- Release lever and pull handle at the front of a small plug-in module.
- Datum: its pivot axis; x toward the module's rear, z up, y from the centreline.
- Bearings: two forks, 0.9 mm wide, one on each side at y 3.6 to 5.2. They are open below to take the wire, then staked shut under it.
- Open stop: on each side a shoulder at y 5.2 to 6.3 catches the wire. Its face is 0.45 behind the axis and reaches 1.05 below it.
- It works a latch lever pivoted 4.2 behind the datum at the same height. That lever's front end is 3.8 wide, with a slot 0.9 high, open in front, level with the axis when shut. A 93° forward swing must tip it about 15°, and shutting must tip it back.
- The port block between the handle's sides is 12.14 wide and ends 2.7 in front of the axis.
- Shut, a grip 2.0 thick rests on the block's top, 9.0 above the axis and 1.6 behind it. On the way it must spring about 0.25 over a ridge.
- Width limit 15.5.
- Pull 12.5 N. Indoor use, bare hands. 200,000 a year.

One length of 0.8 stainless 301 spring wire serves as pivot, crank, spring and handle, bent on a CNC wire former. A single 1.0 bend radius suits one tool.

The wire's two ends form the cranks. A throw of 1.1 tips the latch lever by atan(1.1 / 4.14) = 14.9° at full swing. The ends stop 0.4 apart in the middle, inside the slot, so they push the lever both ways.

From the forks the wire runs out and forward to legs at y ±6.6. These clear the port block by 0.13 a side and measure 14.0 over all. The legs rise in front of the axis, then slant back to an unbroken top bar, 10.0 above the axis, which puts the grip on the block's top.

The wire's own spring gives the 0.25 for the snap. The price is a modest handle: forced past its open stop, it should begin to yield at about 12 N.

The model, in FreeCAD:

```python
"""Bail."""

import FreeCAD as App
import Part
from FreeCAD import Vector
import math

WIRE, WIRE_R, BAIL_Y, BAIL_FRONT, BAIL_KNEE, PIVOT_Y = 0.8, 1.0, 6.6, -8.25, 7.3, 5.8
GRIP_X = -4.5
GRIP_Z = 9.55
BAIL_AT = Vector(-6.1, 0, -0.45)
CRANK, CRANK_GAP, CRANK_Y, CRANK_END = 1.1, 0.4, 2.25, 3.2


def bail_path():
    """Corners of the bail's wire about its pivot, from one cranked end over the top bar to the other."""
    front, grip = BAIL_FRONT - BAIL_AT.x, Vector(GRIP_X, 0, GRIP_Z) - BAIL_AT
    half = [(-CRANK, CRANK_GAP / 2, 0), (-CRANK, CRANK_Y, 0), (0, CRANK_END, 0), (0, PIVOT_Y, 0),
            (front, BAIL_Y, 0), (front, BAIL_Y, BAIL_KNEE - BAIL_AT.z), (grip.x, BAIL_Y, grip.z)]
    return half + [(x, -y, z) for x, y, z in half[::-1]]


def rounded_wire(points, radius):
    """Open wire through the points, its corners rounded to the radius."""
    edges = []
    start = points[0]
    for before, corner, after in zip(points, points[1:], points[2:]):
        back = (before - corner).normalize()
        ahead = (after - corner).normalize()
        half_angle = back.getAngle(ahead) / 2
        setback = radius / math.tan(half_angle)
        arc_start = corner + back * setback
        arc_end = corner + ahead * setback
        arc_mid = corner + (back + ahead).normalize() * (radius / math.sin(half_angle) - radius)
        edges.append(Part.LineSegment(start, arc_start).toShape())
        edges.append(Part.Arc(arc_start, arc_mid, arc_end).toShape())
        start = arc_end
    edges.append(Part.LineSegment(start, points[-1]).toShape())
    return Part.Wire(edges)


corners = [Vector(*p) for p in bail_path()]
path = rounded_wire(corners, WIRE_R)
profile = Part.Wire([Part.makeCircle(WIRE / 2, corners[0], Vector(0, 1, 0))])
bail = path.makePipeShell([profile], True, False, 1)

result = bail
Part.show(result)
```
